A balance checks itself by setting a 100 g steel bar onto its load receiver. This part, fixed under the receiver, takes the bar. It also offers an eye for samples hung below the balance. Datum: centre of the receiver's underside, y toward the bar, z up, in mm.

- Receiver: y ±6, M3 threads at x ±10, y 0. Moving strips lie under it beyond x ±22.5.
- Bar: 16 across for 23 either side of centre, axis along x at y 24. It is parked at z 31 and must come to rest at z 29.5, always in the same place.
- The lifter's arms start at x ±25, its floor at y 38. The arms centre the bar along x by its shoulders, to within 0.25 mm.
- Eye: reached through a 16 mm opening in the case, centred at y -9. A cover lies at z -12.
- Load: 1 N from the bar, or up to 1.2 N hung from the eye.
- Its own weight loads the balance, so keep it light.
- One per balance, 8,000 a year.

Light and stiff for a 1 N load means thin aluminium sheet. I stamp and bend 1.5 mm 5052 into a channel 36 mm wide, which passes between the moving strips and inside the lifter's arms.

Each cheek has a right-angled notch. A round bar in two such notches can only lie at one height and one y; along x the lifter has centred it before it sets it down. The bar's 1.5 mm descent leaves 1.06 mm between bar and flanks when it is parked. The cheeks run from y 13 to 35, which keeps 3 mm from the lifter's floor.

The floor hangs from its screws, and reaches 24 mm from them to the bar. Under 1 N it bends about 1 x 24³ / (3 x 70,000 x 10) = 0.007 mm, which does not matter.

At the other end a tab 8 mm wide is bent down from the floor's edge, with a 2.5 mm eye at z -8. It dips into the case's opening and ends at z -11, 1 mm above the cover. One blank thus does both jobs.

CAD program (FreeCAD, mm):

```python
"""Cradle. Carries the weight during calibration; the tab with the eye is the hook for weighing below."""

from math import sin, sqrt, tan

import FreeCAD as App
import Part
from FreeCAD import Vector

receiver_y = 6
sheet_t, bend_r = 1.5, 1.5
weight_y = 24
weight_z = 31
weight_d = 16
weight_lift = 1.5
cradle_x, cradle_screw_x, hook_w, hook_l = 18, 10, 8, 11

X, Y, Z = Vector(1, 0, 0), Vector(0, 1, 0), Vector(0, 0, 1)


def outline(corners, u_dir, v_dir):
    """A face through corners (u, v) or (u, v, radius)."""
    points = [u_dir * c[0] + v_dir * c[1] for c in corners]
    count = len(points)
    bends = []
    for i, corner in enumerate(corners):
        p = points[i]
        if len(corner) == 2:
            bends.append((p, None, p))
            continue
        radius = corner[2]
        back = (points[i - 1] - p).normalize()
        ahead = (points[(i + 1) % count] - p).normalize()
        angle = back.getAngle(ahead) / 2
        reach = radius / tan(angle)
        middle = p + (back + ahead).normalize() * (radius / sin(angle) - radius)
        bends.append((p + back * reach, middle, p + ahead * reach))
    edges = []
    for i, (start, middle, end) in enumerate(bends):
        if middle is not None:
            edges.append(Part.Arc(start, middle, end).toShape())
        edges.append(Part.LineSegment(end, bends[(i + 1) % count][0]).toShape())
    return Part.Face(Part.Wire(edges))


def across(profile, half=150):
    """A section (y, z), drawn out to both sides."""
    return outline(profile, Y, Z).translated(X * -half).extrude(X * (2 * half))


def vee(z, d, top):
    """A right-angled notch in an edge at height top, which seats a round of diameter d with its axis at z."""
    apex = z - d / sqrt(2)
    return [(weight_y - (top - apex), top, 0.8), (weight_y, apex, 1), (weight_y + (top - apex), top, 0.8)]


knee = sheet_t + bend_r
ends = (-receiver_y, weight_y + 11)
cheek = [(weight_y - 11, 0), (weight_y - 11, 27, 1), *vee(weight_z - weight_lift + sheet_t, weight_d, 27),
         (weight_y + 11, 27, 1), (weight_y + 11, 0)]

# A sheet bent to a U; the floor's underside is z = 0.
inner_x = cradle_x - sheet_t
section = [(-cradle_x, 0, knee), (cradle_x, 0, knee), (cradle_x, weight_z), (inner_x, weight_z),
           (inner_x, sheet_t, bend_r), (-inner_x, sheet_t, bend_r), (-inner_x, weight_z), (-cradle_x, weight_z)]
channel = outline(section, X, Z).translated(Y * ends[0]).extrude(Y * (ends[1] - ends[0]))
channel = channel.common(across(cheek))

# the floor runs on in front of the cheeks
floor_x = cradle_x - knee
floor = Part.makeBox(2 * floor_x, ends[1] - ends[0], sheet_t, Vector(-floor_x, ends[0], 0))

hook_eye = (hook_l - sheet_t - 3, 2.5)  # below the floor, diameter

y, low = -receiver_y - knee, sheet_t - hook_l
hook = across([(-receiver_y + 1, sheet_t), (y, sheet_t, knee), (y, low), (y + sheet_t, low),
               (y + sheet_t, 0, bend_r), (-receiver_y + 1, 0)], hook_w / 2)

cradle = channel.multiFuse([floor, hook])
for s in (-1, 1):
    cradle = cradle.cut(Part.makeCylinder(3.4 / 2, sheet_t, Vector(s * cradle_screw_x, 0, 0)))
cradle = cradle.cut(Part.makeCylinder(hook_eye[1] / 2, sheet_t, Vector(0, y, -hook_eye[0]), Y))

result = cradle.removeSplitter()
Part.show(result)
```
